- Carries ten kneading paddles through a closed dough tub.
- Lengths are from the inner face of the tub's rear cover, toward the outlet.
- Plain bushes, bore 16.04 mm: the rear one from -8 mm, the front one to 293 mm. Their flange faces, at 1.5 and 283.5 mm, take the end thrust.
- The paddles, 3 mm stainless sheet, are welded on every 28 mm from 16.5 mm. Each has a root 12 mm wide, set at 45° to the axis.
- A coupling hub with a 16 mm bore sits at -24 to -11 mm; its M5 set screw is at -18 mm. The motor's shaft ends at -29 mm.
- 400 rpm, both ways; 2 Nm, with a peak of 4 Nm.
- Wet dough, washed daily; drawn out to the rear.
- 100 needed a year.

Strength doesn't set the diameter: at 4 Nm a 16 mm journal sees only 16 x 4,000 / (π x 16³) = 5 MPa. The paddles do. They need a body thick enough to take ten welds without bending much, so it is Ø22 mm between the bushes.

The shaft is turned from one bar of 304, which stands washing and welds to the paddles. Steps down to 15.98 mm journals form shoulders at 1.8 and 283.2 mm. They leave 0.3 mm to each bush flange and take the thrust, which changes sides with the direction of turning.

The front journal ends flush with its bush, at 293 mm. The rear one runs on to -27 mm, 2 mm short of the motor's shaft, and has a flat 1 mm deep and 14 mm long. The coupling's screw bears on it, so it can't slip when the mixer reverses. Welding may pull the shaft; it is straightened afterwards.

The model, in FreeCAD:

```python
"""Mixer shaft. z from the tub's rear face."""

import FreeCAD as App
import Part
from FreeCAD import Vector

LEAD_IN = 0.5  # chamfer of the shaft's two ends
MIXER_Y = (211, 500)


def turned(points):
    """Revolves an outline (radius, z) about the z axis."""
    outline = Part.makePolygon([Vector(u, 0, v) for u, v in points + points[:1]])
    return Part.Face(outline).revolve(Vector(0, 0, 0), Vector(0, 0, 1), 360)


MIXER_COUPLING_Y = MIXER_Y[1] + 28
BUSH_FLANGE = 1.5
# on the shaft's driven end; the coupling's set screw bears on it
COUPLING_FLAT_DEPTH = 1
COUPLING_FLAT_LENGTH = 14


def coupling_flat(journal, start):
    return Part.makeBox(journal / 2 + COUPLING_FLAT_DEPTH, 2 * journal, COUPLING_FLAT_LENGTH,
                        Vector(journal / 2 - COUPLING_FLAT_DEPTH, -journal, start))


BRACKET_T = 4
MIXER_JOURNAL = 16
MIXER_D = 22

length, r, journal = MIXER_Y[1] - MIXER_Y[0], MIXER_D / 2, MIXER_JOURNAL / 2 - 0.01
start, z0, z1 = MIXER_Y[1] - MIXER_COUPLING_Y + 1, BUSH_FLANGE + 0.3, length - BRACKET_T - BUSH_FLANGE - 0.3
end = length + 4
shaft = turned([(0, start), (journal - LEAD_IN, start), (journal, start + LEAD_IN),
                (journal, z0), (r, z0), (r, z1), (journal, z1),
                (journal, end - LEAD_IN), (journal - LEAD_IN, end), (0, end)])
shaft = shaft.cut(coupling_flat(MIXER_JOURNAL, start))

result = shaft
Part.show(result)
```
